When a circuit breaker is racked in, a pad under it presses this rocker, which pushes down the tail of a bar and so lifts the cabinet door's catch; 1,500 a year go into dry cabinets. It turns on a 6 mm rod; from the rod's axis (y rearwards, z up, x from the tray's left edge) the pad covers x = 40 to 80, y = −30 to −15 and descends from z = 27.5 to 11.5, while the bar, 2.5 mm sheet on edge at x = −73.6, has its top at z = 19, or 6 mm lower when slid back, and resists with about 15 N. The rod's supports stand at x = 11 to 13.5, with a hook of 14 mm inside radius behind the rod, and at x = 78.5 to 81, where a flange offers stops at y = 10, z = 4.5 and along z = 8.5 in front; a locked blade at x = 28.3 must catch the rocker from below. A torsion spring on the rod lifts the rocker back, with one leg under it at x = 21.

Pad and bar lie more than 110 mm apart sideways, so the part is a wide web with a cheek at each end, folded from one piece of 2.5 mm S235. It is laser-cut, bent and zinc-plated. The 6.2 mm rod holes are drilled in line after bending, so that the bends cannot put them out of line.

- **Lip:** it reaches 31 mm from the rod and rises 36° at rest, which puts its edge 28 mm above the rod, where the pad arrives. After 38° it lands on the flange. It spans x = 19 to 85, so it covers the spring's leg and the blade as well as the pad.
- **Finger:** it leaves the left cheek 19 mm above the rod, lies on the bar and passes it by 2.5 mm. Its edge drops 13 mm, which covers the 6 mm gap when the bar is slid back. At its narrow root, 7.5 mm wide, 15 × 27.6 / 7.8 mm³ gives 53 MPa.
- **Web:** its rear corner turns at 13.7 mm radius, inside the hook.

The model, in CadQuery:

```python
"""Rocker."""

from math import cos, radians, sin, tan
import cadquery as cq

SHEET = 2.5
BEND = 2 * SHEET
PLAY = 0.2
BORE = 6
ROD_HOLE = 6.2
TILT, CHEEK_X0, CHEEK_X1 = 36, -36, 90
WEB_Y0, WEB_Y1, WEB_H = -9, 6.5, 12
LIP_X, LIP_Y, LIP_HOLE = 19, -31, (50, -25.5)
LEFT_DROP, RIGHT_DROP, CHEEK_POINT = 8.5, 20, 7.5
ARM_Y0, ARM_Y1, ARM_FOOT, BRIDGE_X = -21, -7.5, 5, -46
FINGER_Y, FINGER_H, FINGER_OVER = -15, 19, 2.5  # the finger lies on the bar and reaches past it
BASE_X = -92.5
SLIDE_W = 32.5
BAR_X = BASE_X + SHEET + PLAY + SLIDE_W / 2


def swung(point, angle):
    """A point (y, z) turned about the x axis."""
    c, s = cos(radians(angle)), sin(radians(angle))
    return point[0] * c - point[1] * s, point[0] * s + point[1] * c


edge = WEB_H - BEND
elbow = (ARM_Y1, edge / cos(radians(TILT)) - ARM_Y1 * tan(radians(TILT)))

# web with the right cheek and the root of the left one, drawn level
web = (
    cq.Workplane("XZ", origin=(0, WEB_Y1, 0))
    .polyline([
        (CHEEK_X0, 0), (CHEEK_X0, WEB_H), (CHEEK_X1, WEB_H), (CHEEK_X1, -RIGHT_DROP),
        (CHEEK_X1 - SHEET, -RIGHT_DROP), (CHEEK_X1 - SHEET, WEB_H - SHEET),
        (CHEEK_X0 + SHEET, WEB_H - SHEET), (CHEEK_X0 + SHEET, 0),
    ])
    .close()
    .extrude(WEB_Y1 - WEB_Y0)
    .edges("|Y").edges(">>Z[-2]").fillet(SHEET)
    .edges("|Y").edges(">Z").fillet(BEND)
    .edges("|X").edges("<Z").edges(">Y").chamfer(CHEEK_POINT)
)
lip = cq.Workplane(origin=(LIP_X, LIP_Y, WEB_H - SHEET)).box(
    CHEEK_X1 - BEND - LIP_X, WEB_Y1 - LIP_Y, SHEET, centered=False
)
lip_hole = cq.Workplane(origin=(*LIP_HOLE, WEB_H)).circle(BORE / 2).extrude(-SHEET)
web = web.union(lip).cut(lip_hole).rotate((0, 0, 0), (1, 0, 0), -TILT)

# left cheek, running out into the arm
cheek = (
    cq.Workplane("YZ", origin=(CHEEK_X0, 0, 0))
    .polyline([
        swung((WEB_Y1, edge), -TILT), swung((WEB_Y1, -LEFT_DROP), -TILT), (ARM_Y0, ARM_FOOT),
        (ARM_Y0, FINGER_H - SHEET), (ARM_Y1, FINGER_H - SHEET), elbow,
    ])
    .close()
    .extrude(SHEET)
)

# arm bent over into the bridge, with the finger at its end
bridge = (
    cq.Workplane("XZ", origin=(0, ARM_Y1, 0))
    .polyline([
        (BRIDGE_X, FINGER_H + SHEET), (CHEEK_X0 + SHEET, FINGER_H + SHEET), (CHEEK_X0 + SHEET, ARM_FOOT),
        (CHEEK_X0, ARM_FOOT), (CHEEK_X0, FINGER_H), (BRIDGE_X, FINGER_H),
    ])
    .close()
    .extrude(ARM_Y1 - ARM_Y0)
    .edges("|Y").edges(">>Z[-2]").edges(">X").fillet(SHEET)
    .edges("|Y").edges(">Z").edges(">X").fillet(BEND)
)
finger_x = BAR_X - SHEET / 2 - FINGER_OVER
finger = cq.Workplane(origin=(finger_x, FINGER_Y, FINGER_H)).box(
    BRIDGE_X - finger_x, ARM_Y1 - FINGER_Y, SHEET, centered=False
)

# the rod runs through both cheeks
rod = cq.Workplane("YZ", origin=(CHEEK_X0, 0, 0)).circle(ROD_HOLE / 2).extrude(CHEEK_X1 - CHEEK_X0)

result = web.union(cheek).union(bridge).union(finger).cut(rod)
```
